- A post beside a machine that holds the bars of a safety light curtain in line.
- Foot: an 80 x 80 mm plate on a levelling foot, its top 62 mm above the floor. Two M8 screws come up through it, 20 mm off centre both ways on a diagonal, and reach 18 mm above it.
- Rear face: a horizontal arm from the machine, a 40 x 80 mm slotted profile that spans 740 mm to the post, 140 to 220 mm above the floor, held by four M6 screws 20 mm off the post's centre line, at 160 and 200 mm.
- Right face: a bracket with M6 screws 20 mm either side of the centre line, at 290, 1020 and 1750 mm. With its bars it weighs about 7.5 kg.
- Someone may lean on the top with 100 N; it should give less than 5 mm.
- Height up to 2300 mm. 40 a year.

Stiffness decides the section. With the foot held fast to the floor, and even without the arm's help, 2058 mm stands free. An 80 x 80 slotted profile has a second moment of about 170 cm⁴, so 100 N at the top bends it 100 x 2058³ / (3 x 70,000 x 1.7 million) = 2.4 mm. A 40 x 40 profile would give about twelve times as much, some 29 mm, and the curtain would lose its line. 
That counts only the post's own bending, and it needs a foot that is anchored. A levelling foot merely stands on the floor, so if someone leaned on the post from the front or rear, the arm would take nearly all of 100 N x 1.94 m = 194 N m as twist. Even a solid 40 x 80 aluminium bar would turn 194,000 x 740 / (26,000 x 1.17 million) = 0.0047 rad, which is 9 mm at the top; the slotted arm is roughly ten times softer and would give some 100 mm, where less than 5 mm is allowed.

So the foot's designer is asked for a steel plate 200 x 200 x 15 mm in place of the levelling foot and its plate: held to the floor by four M10 anchors 160 mm apart, shimmed upright, and screwed to all four cores with M8 x 25 screws, their heads sunk 9 mm into its underside. The arm lies over one of the anchors, so the floor is marked with the arm on and drilled with it off. The joints add some movement to the post's 2.4 mm, so the whole is to be tested.

The profile's slots lie 20 mm either side of the centre line on every face, which is where arm and bracket have their screws. Neither needs a hole in the post, and both can be shifted in height while the beams are aligned.

So the post is a saw cut to 2058 mm and four M8 threads, 24 mm deep, in the cores of the foot. It ends 2073 mm above the floor on the anchored plate; arm and bracket keep their heights.

CAD program (CadQuery, mm):

```python
"""Far post. Origin: the middle of its foot, on the anchored plate, 15 above the floor; z is up."""

import cadquery as cq

GRID, SLOT, LIP = 40, 8, 4.5
SLOT_DEEP, SLOT_WIDE, SLOT_FLOOR = 11, 20, 13.6
CORE, CORE_TAP, SKIN, WEB = 6.8, 24, 3, 3
SEAT = GRID - SLOT_DEEP  # from a joint face to the seat of its screw
HALF = GRID / 2
ANCHOR_PLATE = 15  # under the post, held to the floor
FAR_POST_TOP = 2073

T_SLOT = [(SLOT / 2, 1), (-SLOT / 2, 1), (-SLOT / 2, -LIP), (-SLOT_WIDE / 2, -LIP), (-SLOT_WIDE / 2, (SLOT_WIDE - SLOT_FLOOR) / 2 - SLOT_DEEP),
          (-SLOT_FLOOR / 2, -SLOT_DEEP),
          (SLOT_FLOOR / 2, -SLOT_DEEP), (SLOT_WIDE / 2, (SLOT_WIDE - SLOT_FLOOR) / 2 - SLOT_DEEP), (SLOT_WIDE / 2, -LIP), (SLOT / 2, -LIP)]

length = FAR_POST_TOP - ANCHOR_PLATE
w = 2 * GRID
out = w / 2
neck, waist = HALF - SLOT_WIDE / 2 - WEB, SLOT_DEEP
deep = SEAT + 1

# A profile of 2 x 2 cells: a slot to each outer face of a cell, a core bore in it, and a hollow between the cells.
post = cq.Workplane("XY").rect(w, w).extrude(length).edges("|Z").fillet(3)

slot = cq.Workplane("XY").polyline(T_SLOT).close().extrude(length)
hollow = (
    cq.Workplane("XY")
    .polyline([(neck, -SKIN), (-neck, -SKIN), (-neck, -9), (-waist, -13), (-waist, -deep), (waist, -deep), (waist, -13), (neck, -9)])
    .close()
    .extrude(length)
)
for turn in (0, 90, 180, 270):
    for tool, u in ((slot, -HALF), (slot, HALF), (hollow, 0)):
        post = post.cut(tool.translate((u, out, 0)).rotate((0, 0, 0), (0, 0, 1), turn))

post = post.cut(cq.Workplane("XY").rect(w - 2 * SEAT, w - 2 * SEAT).extrude(length))
post = post.cut(cq.Workplane("XY").rarray(GRID, GRID, 2, 2).circle(CORE / 2).extrude(length))

# cores tapped M8 at the foot
post = post.cut(cq.Workplane("XY").rarray(GRID, GRID, 2, 2).circle(8 / 2).extrude(CORE_TAP))

result = post
```
